A small drone's arms must click open and shut, and stay there. This part sits inside the arm's eye, can't turn with the arm, and is pushed against the eye's floor by a coil spring.

Requirements, in millimetres from the hinge axis and the eye's floor:
- Post Ø5.0 with four slots 1.1 wide at 54°, 126°, 234° and 306°, their bottoms at radius 1.8. It slides along them.
- Eye bore Ø8.9. The floor is 1.9 thick and will be cut to match this part; leave at least 0.7 of it.
- Spring, 7.1 outside and 5.3 inside, presses with 27 N at rest and 44 N at full lift.
- Nothing may rise more than 2.4 above the floor at full lift.
- The arm travels 114° or 116° between stops. Resist at least 50 N mm at either end, and pull the arm in from 20° away.
- Greased, outdoors, worked by hand.
- 400,000 a year.

It slides under load every time an arm is folded, so acetal suits it, and 400,000 a year makes it a moulding that draws straight, with no slides.

Two opposite teeth do the holding. They keep the spring's push balanced; with three, the open and folded valleys would fall only a few degrees apart, beyond the 120° pitch, and run together. Each tooth rises 1.1 in 30° of turn. At 27 N that resists 27 × 1.1 / 0.524 = 57 N mm before friction. If the valleys are cut 5° past the stops, 25° of flank remain to pull the arm in.

The body is 0.9 thick, so at full lift it stands 2.0 above the floor. Four keys, 1.0 wide, run in the post's slots. At 44 N they share 92 N mm, about 10 N each.

The outside is 8.6, which leaves 0.15 all round in the eye. One side is cut flat at 3.9 from the axis, so the gate's mark can't scrape the bore.

The part in CadQuery (millimetres):

```python
"""Detent washer, teeth down. z = 0 is the body's underside, which stands 0.18 above the eye's floor at rest and 1.1 above it at full lift."""

import math
import cadquery as cq

POST_D = 5.0
EYE_BORE = 8.9
WASHER_D = 8.6
WASHER_FLAT = 3.9
WASHER_T = 0.9
TEETH, TOOTH_H, TOOTH_TIP, RAMP = (90, 270), 1.1, 4, 30  # a flank rises TOOTH_H in RAMP degrees of turn: a slope of 30 degrees at its middle
KEYS, KEY_W, KEYWAY_R = (54, 126, 234, 306), 1.0, 1.8


def tooth():
    """A tooth of the cam, hanging from z = 0: its flanks are helical, so that they lie flat on the valley's."""
    sections = []
    for share in (0, 0.6, 1.2):
        half = math.radians(TOOTH_TIP / 2 + RAMP * share)
        z = TOOTH_H * (share - 1)
        fan = [
            cq.Vector(r * math.cos(half), way * r * math.sin(half), z)
            for r, way in ((1, -1), (7, -1), (7, 1), (1, 1))
        ]
        sections.append(cq.Wire.makePolygon(fan, close=True))
    return cq.Workplane(obj=cq.Solid.makeLoft(sections, False))


washer = cq.Workplane("XY").circle(EYE_BORE).extrude(WASHER_T)
for angle in TEETH:
    washer = washer.union(tooth().rotate((0, 0, 0), (0, 0, 1), angle))

ring = (
    cq.Workplane("XY", origin=(0, 0, -2))
    .circle(WASHER_D / 2)
    .circle(POST_D / 2 + 0.08)
    .extrude(4)
    .cut(cq.Workplane("XY").box(2, 6, 5).translate((WASHER_FLAT + 1, 0, 0)))  # keeps the gate's mark off the eye's bore
)
washer = washer.intersect(ring)

# keys
key = (
    cq.Workplane("XY")
    .box(1.0, KEY_W, WASHER_T, centered=(True, True, False))
    .translate((KEYWAY_R + 0.6, 0, 0))
)
for angle in KEYS:
    washer = washer.union(key.rotate((0, 0, 0), (0, 0, 1), angle))

result = washer
```
